A drone's outrunner motor has its magnets in a steel ring. This part closes one end of the ring, and joins it to the shaft and the propeller. Heights are from the ring's end face, positive toward the propeller.

- Ring: 84.4 mm bore, 87 mm outside, bonded on.
- Shaft: a 12.03 mm seat, pressed in, with a 15 mm head that lies on the face at +8 mm.
- Propeller bar: on the same face, held by two M4 screws 11.5 mm either side of the axis, which reach 7.3 mm down.
- Fixed parts come up to -2 mm within a radius of 13.5 mm, and to -6 mm outside it.
- 2.8 N m peak, 80 N thrust, 3,300 rpm.
- Some motors hang with this end down in spray; none may hold water, and the windings need air.
- 800 a year.

Balance at 3,300 rpm asks for a true bore and a true seat for the ring. Both are turned from a 6061 slug in one chucking.

The forces meet in the middle, so the metal is there: a boss 32 mm wide and 8 mm high, which gives the M4 screws their full reach of thread and the shaft a long seat. From the boss a thin plate runs out, 1.6 mm thick at the boss and 1 mm at the rim, since it passes on only torque and the ring's weight.

A lip of 84.34 mm diameter enters the ring by 2.5 mm and centres it while the glue sets. It ends 3.5 mm short of the windings. Six 18 mm vents drain a hanging motor and let the rotor's wash through the windings.

The model, in build123d:

```python
"""Motor bell. Its vents drain a hanging motor, and let the rotor's wash through the windings.
z = 0 is the face that the motor stands on, 27 mm below the ring's end face; +z points to the propeller."""

import math
from build123d import *

LEAD_IN = 0.5
MOTOR_D = 87
SHAFT_SEAT = 12
RING_BORE, RING_TOP, BELL_BOSS, BELL_TOP, BAR_SCREW = 84.4, 27, 32, 35, 11.5
VENTS = 6
VENT_D = 18
VENT_R = 29
CUT = Mode.SUBTRACT
Z = Vector(0, 0, 1)
PITCH = {3: 0.5, 4: 0.7, 5: 0.8, 6: 1.0, 8: 1.25}
holes = []  # the hole table of the piece that was built last


def sin(a):
    return math.sin(math.radians(a))


def cos(a):
    return math.cos(math.radians(a))


def polar(r, a):
    return r * cos(a), r * sin(a)


def revolved(profile):
    return Solid.revolve(Face(Wire.make_polygon([(r, 0, z) for r, z in profile])), 360, Axis.Z)


def spun(profile, mode=Mode.ADD, at=Plane.XY):
    """Revolves (radius, height) corners about the plane's normal."""
    add(at * revolved(profile), mode=mode)


def hole(kind, d, at, way, depth, profile, blind=False):
    """at: the mouth, or a list of mouths."""
    mouths, way = [Vector(p) for p in (at if isinstance(at, list) else [at])], Vector(way).normalized()
    add([Plane(p, z_dir=way) * revolved(profile) for p in mouths], mode=CUT)
    holes.extend(dict(kind=kind, d=d, at=p, way=way, depth=depth, blind=blind) for p in mouths)


def drilled(d, at, way, depth, kind="drill"):
    """kind: drill, flat for a flat-bottomed counterbore, or ream or bore for a seat with its lead-in."""
    mouth = [(d / 2 + LEAD_IN, 0), (d / 2, LEAD_IN)] if kind in ("ream", "bore") else [(d / 2, 0)]
    hole(kind, d, at, way, depth, [(0, 0), *mouth, (d / 2, depth), (0, depth)])


def tapped(m, at, way, depth, blind=False):
    core = (m - PITCH[m]) / 2
    end = [(core, depth), (core, depth + 2 * PITCH[m]), (0, depth + 2 * PITCH[m])] if blind else [(0, depth)]
    hole("tap", m, at, way, depth, [(0, 0), (m / 2, 0), (m / 2, depth), *end], blind)


BELL_PLUG = RING_BORE / 2 - 0.03
BELL_SECTION = [(SHAFT_SEAT / 2, RING_TOP), (BELL_PLUG - 1.2, RING_TOP), (BELL_PLUG - 1.2, RING_TOP - 2.5), (BELL_PLUG - 0.3, RING_TOP - 2.5), (BELL_PLUG, RING_TOP - 2.2),
                (BELL_PLUG, RING_TOP), (MOTOR_D / 2, RING_TOP), (MOTOR_D / 2, RING_TOP + 0.7), (MOTOR_D / 2 - 0.3, RING_TOP + 1), (BELL_BOSS / 2, RING_TOP + 1.6),
                (BELL_BOSS / 2, BELL_TOP), (SHAFT_SEAT / 2 + 0.4, BELL_TOP), (SHAFT_SEAT / 2, BELL_TOP - 0.4)]

with BuildPart() as p:
    spun(BELL_SECTION)
    drilled(VENT_D, [(*polar(VENT_R, 360 / VENTS * k), RING_TOP) for k in range(VENTS)], Z, 2)
    tapped(4, [(x, 0, BELL_TOP) for x in (-BAR_SCREW, BAR_SCREW)], -Z, BELL_TOP - RING_TOP)

result = p.part
```
